- One of the tumblers that stop a padlock's inspection plug from turning without its key. Two of this cut per lock, 600,000 a year.
- Datum: plug axis; the tumbler slides along x, mm.
- Plug: Ø7.2, cross slot 3.2 wide and 1.0 high, joined by a spring pocket, y 1.45 to 2.75, open toward +x.
- Body: bore Ø7.4 with a channel 3.2 wide on both sides, reaching x 4.4 and x −4.8.
- Key: 1.0 thick, in a slot 1.2 wide along the axis, its back at x 1.3. Its bit here is 2.4 high toward −x and must bring the tumbler flush; other bits, 3.3 high, pass through on the way in.
- Spring: Ø1.1, axis at y 2.1, seated at x −1.6. It pushes toward +x and is 3.2 long at rest, when the tumbler must stand 0.8 out of the plug.
- Forced plug: 0.35 N·m.

A flat piece with one window does this, blanked from 0.8 mm brass strip and tumbled. Brass needs no coating and slides well in a cast plug.

It is 3 mm wide and 7.2 mm long with ends rounded to the plug's circle, so when flush it leaves nothing in either channel.

The window's working edge is 1.1 mm from the axis. The key's back is 1.3 mm on the other side, and 1.3 + 1.1 = 2.4 mm, the height of the bit. A 3.3 mm bit pushes the wafer 0.9 mm further, so the window extends to x 2.5 and allows 1.2 mm.

A tab on one side starts at x 0.8 and takes the spring. At rest that face stands at x 1.6, which gives the spring its 3.2 mm.

At rest the window reaches x 3.3, just past the edge of the plug's slot, so two strips of 0.85 x 0.8 mm beside it take the shear. If a single wafer held the forced plug, about 97 N on these would be 71 MPa.

The model, in FreeCAD:

```python
"""Wafer A. Origin on the plug's axis when the wafer lies flush."""

import math

import FreeCAD as App
import Part
from FreeCAD import Vector

PLAY = 0.1  # a side, on all that slides or turns
SPARE = 0.3  # margin where the tolerances of several pieces add up
PLUG_D = 7.2
KEYWAY_W = 1.2
KEYWAY_BACK = 1.3
WAFER_L, WAFER_W, WAFER_T, WAFER_R = PLUG_D, 3, 0.8, 0.1
WAFER_CUTS = {"A": 1.1, "B": 2}  # from the plug's axis to the edge that the key lifts
WAFER_OVER = WAFER_CUTS["B"] - WAFER_CUTS["A"] + SPARE  # travel past flush, toward -x, so that the key's crests pass
TAB_X = 0.8
TAB_W = 1
TAB_REACH = 2.5
cut = WAFER_CUTS["A"]

r = WAFER_L / 2
y = WAFER_W / 2
x = math.sqrt(r**2 - y**2)  # where the round ends meet the long sides
z = -WAFER_T / 2

tab = Part.makeBox(TAB_W, TAB_REACH, WAFER_T, Vector(TAB_X, 0, z))

window_w = KEYWAY_W + PLAY
window = Part.makeBox(
    cut + KEYWAY_BACK + WAFER_OVER, window_w, 2 * WAFER_T,
    Vector(-cut, -window_w / 2, -WAFER_T),
)

outline = Part.Wire([
    Part.LineSegment(Vector(-x, -y, z), Vector(x, -y, z)).toShape(),
    Part.Arc(Vector(x, -y, z), Vector(r, 0, z), Vector(x, y, z)).toShape(),
    Part.LineSegment(Vector(x, y, z), Vector(-x, y, z)).toShape(),
    Part.Arc(Vector(-x, y, z), Vector(-r, 0, z), Vector(-x, -y, z)).toShape(),
])
wafer = Part.Face(outline).extrude(Vector(0, 0, WAFER_T))
wafer = wafer.fuse(tab).cut(window).removeSplitter()

upright = [e for e in wafer.Edges if e.BoundBox.ZLength > WAFER_T / 2]
wafer = wafer.makeFillet(WAFER_R, upright)

result = wafer
Part.show(result)
```
